- Sets how fast trapped air leaves an end cushion. A user turns it with a screwdriver, from shut to three turns open.
- Datum: rim of a 2 mm seat; heights upward along the axis.
- M5 x 0.5 thread in the cap from 1 to 7.5; smooth 6 mm bore from 7.5 to 12.2.
- A fixed ring lies from 12.2 to 14, with a 4.8 mm hole. It must stop the needle at three turns.
- Cap's top at 14.5; free space above.
- An O-ring, 4.5 x 1, seals in the smooth bore and keeps the setting by friction.
- Air at 8 bar, with peaks of 30: 85 N on the 6 mm bore.
- The load needs openings of about 0.2 mm², finely set.
- 3,000 a year.

Fine setting near 0.2 mm² rules out a blunt cone. The tip tapers only from 1.6 to 2 mm over 2 mm. Three-quarters of a turn opens 0.23 mm², three turns 0.87 mm². A steeper cone behind the taper does the shutting.

The needle is turned in C360 brass, slotted and nickel plated. Its M5 x 0.5 thread is 5 mm long, and 4.2 mm still engages when fully open, against 85 N.

The 5.9 mm head carries the O-ring in a groove with a 4.5 mm root, which squeezes the 1 mm cord by a quarter. The head ends 12.7 mm from the tip, so it meets the ring after exactly three turns. Above it a 4.5 mm neck passes through the ring to a slot 1 mm wide and 1.2 deep.

The model, in CadQuery:

```python
"""Cushion needle. z = 0 is its tip, which lies 2 mm below the seat's rim when shut.

SEAT_Z, NEEDLE_Z (the tip as set), RETAINER_Z (the fixed ring's underside) and BARREL_H (the cap's top) are heights above the cap's underside.
"""

import cadquery as cq

BARREL_H = 34.5
NEEDLE_THREAD, NEEDLE_PITCH, NEEDLE_TURNS = 5, 0.5, 3
NEEDLE_SET = 0.75
SEAT_Z = 20
SEAT_D = 2
NEEDLE_TOP_D, NEEDLE_SLOT_W, NEEDLE_SLOT_DEPTH = 4.5, 1, 1.2
NEEDLE_TIP_D = 1.6
NEEDLE_STEM_D = 3
NEEDLE_RELIEF_D = 4.3
NEEDLE_NECK_D = 4.5
NEEDLE_HEAD_D = 5.9
NEEDLE_TAPER, NEEDLE_CONE = 2, 3  # from its tip: the slim taper meters, the cone behind it shuts
NEEDLE_THREAD_FROM, NEEDLE_THREAD_TO, NEEDLE_HEAD_FROM, NEEDLE_L = 3.8, 8.8, 9.8, 15.6
NEEDLE_GROOVE_FROM, NEEDLE_GROOVE_W = 10.6, 1.4
NEEDLE_Z = SEAT_Z - NEEDLE_TAPER + NEEDLE_SET * NEEDLE_PITCH
RETAINER_SEAT = 2.3
RETAINER_Z = BARREL_H - RETAINER_SEAT
NEEDLE_HEAD_TO = RETAINER_Z - NEEDLE_Z - (NEEDLE_TURNS - NEEDLE_SET) * NEEDLE_PITCH

NEEDLE_LEAD = 0.3
NEEDLE_SIDE = [  # (radius, z) from the tip to the head
    (NEEDLE_TIP_D / 2, 0), (SEAT_D / 2, NEEDLE_TAPER), (NEEDLE_STEM_D / 2, NEEDLE_CONE), (NEEDLE_STEM_D / 2, NEEDLE_THREAD_FROM),
    (NEEDLE_THREAD / 2 - NEEDLE_LEAD, NEEDLE_THREAD_FROM), (NEEDLE_THREAD / 2, NEEDLE_THREAD_FROM + NEEDLE_LEAD),
    (NEEDLE_THREAD / 2, NEEDLE_HEAD_FROM), (NEEDLE_HEAD_D / 2 - NEEDLE_LEAD, NEEDLE_HEAD_FROM),
    (NEEDLE_HEAD_D / 2, NEEDLE_HEAD_FROM + NEEDLE_LEAD), (NEEDLE_HEAD_D / 2, NEEDLE_HEAD_TO), (NEEDLE_TOP_D / 2, NEEDLE_HEAD_TO), (NEEDLE_TOP_D / 2, NEEDLE_L)]
NEEDLE_GROOVES = [(NEEDLE_RELIEF_D, NEEDLE_THREAD_TO, NEEDLE_HEAD_FROM - NEEDLE_THREAD_TO), (NEEDLE_NECK_D, NEEDLE_GROOVE_FROM, NEEDLE_GROOVE_W)]  # thread relief, O-ring

needle = (
    cq.Workplane("XZ")
    .polyline([(0, 0), *NEEDLE_SIDE, (0, NEEDLE_L)])
    .close()
    .revolve(360, (0, 0, 0), (0, 1, 0))
)
for root, z, width in NEEDLE_GROOVES:
    needle = needle.cut(cq.Workplane("XY").workplane(offset=z).circle(NEEDLE_HEAD_D).circle(root / 2).extrude(width))
needle = needle.cut(
    cq.Workplane("XY")
    .workplane(offset=NEEDLE_L)
    .rect(2 * NEEDLE_HEAD_D, NEEDLE_SLOT_W)
    .extrude(-NEEDLE_SLOT_DEPTH)
)

result = needle
```
